A robot joint is stopped by a pin that springs up between the arms of a star on the motor shaft. Please design the pin.

Heights are from the housing's deck. The guide is a 5 mm bore in aluminium, from 2.5 to 14.2 mm below the deck, under a pocket 9 mm across and 2.2 mm deep. A spring of 4.5 mm outside diameter pushes from below. Its upper end is 13.2 mm below the deck when the pin is down.

With power on, a 2 mm plunger rod holds the pin's top 0.3 mm above the deck. Without power the pin rises 2.5 mm. The star lies 1 to 2.5 mm above the deck, and its arms end 1.8 mm short of the pin's axis. An arm may strike with about 600 N, an estimate.

The spring gives 0.9 N down and 0.5 N up, and also lifts the 1.8 g plunger. The pin should rise 1.4 mm in 4 ms. 24,000 a year.

The pin must take a blow, slide freely and be light. At 24,000 a year, a headed pin is upset in one blow from 23MnB4 wire, hardened to 40 HRC and ground on its shank.

The arms stop 1.8 mm short of the axis, so a plain 5 mm shank would catch only 0.7 mm of them. A head 8.4 mm across catches 2.4 mm and still fits the 9 mm pocket. It is 2 mm thick: raised, it spans 0.8 to 2.8 mm above the deck and covers the star's full thickness.

The shank is 4.95 mm, with 0.05 mm of play. The blow lands 4.25 mm above the guide, so bending is 600 × 4.25 / 11.9 = 214 MPa, low for this steel. A small cone under the head eases the corner there. With the pin up, about 8 mm of shank is still guided.

The whole pin is 13.5 mm long and weighs 2.6 g. With the plunger it should rise about 1.4 mm in 4 ms, with nothing to spare, so this needs a test.

The part in FreeCAD (millimetres):

```python
"""Brake pin."""

import FreeCAD as App
import Part
from FreeCAD import Vector

PIN_D = 5
PIN_LENGTH = 13.5
PIN_HEAD = (8.4, 2)
PIN_TOP = 0.3
SPRING_TOP = PIN_TOP - PIN_LENGTH


def turned(outside):
    """The half section of a round piece, from its outside as (r, z), rising."""
    corners = [(0, outside[0][1]), *outside, (0, outside[-1][1])]
    points = [Vector(r, 0, z) for r, z in corners]
    return Part.Face(Part.makePolygon(points + points[:1]))


def pin_profile():
    """z = 0 is the housing's deck. The housing alone guides it; the solenoid's plunger only bears on its flat head."""
    r, head, neck = PIN_D / 2 - 0.025, PIN_HEAD[0] / 2, PIN_TOP - PIN_HEAD[1]
    return [(r - 0.2, SPRING_TOP), (r, SPRING_TOP + 0.4), (r, neck - 0.3), (r + 0.3, neck), (head, neck), (head, PIN_TOP - 0.3), (head - 0.3, PIN_TOP)]


pin = turned(pin_profile()).revolve(Vector(0, 0, 0), Vector(0, 0, 1), 360)

result = pin
Part.show(result)
```
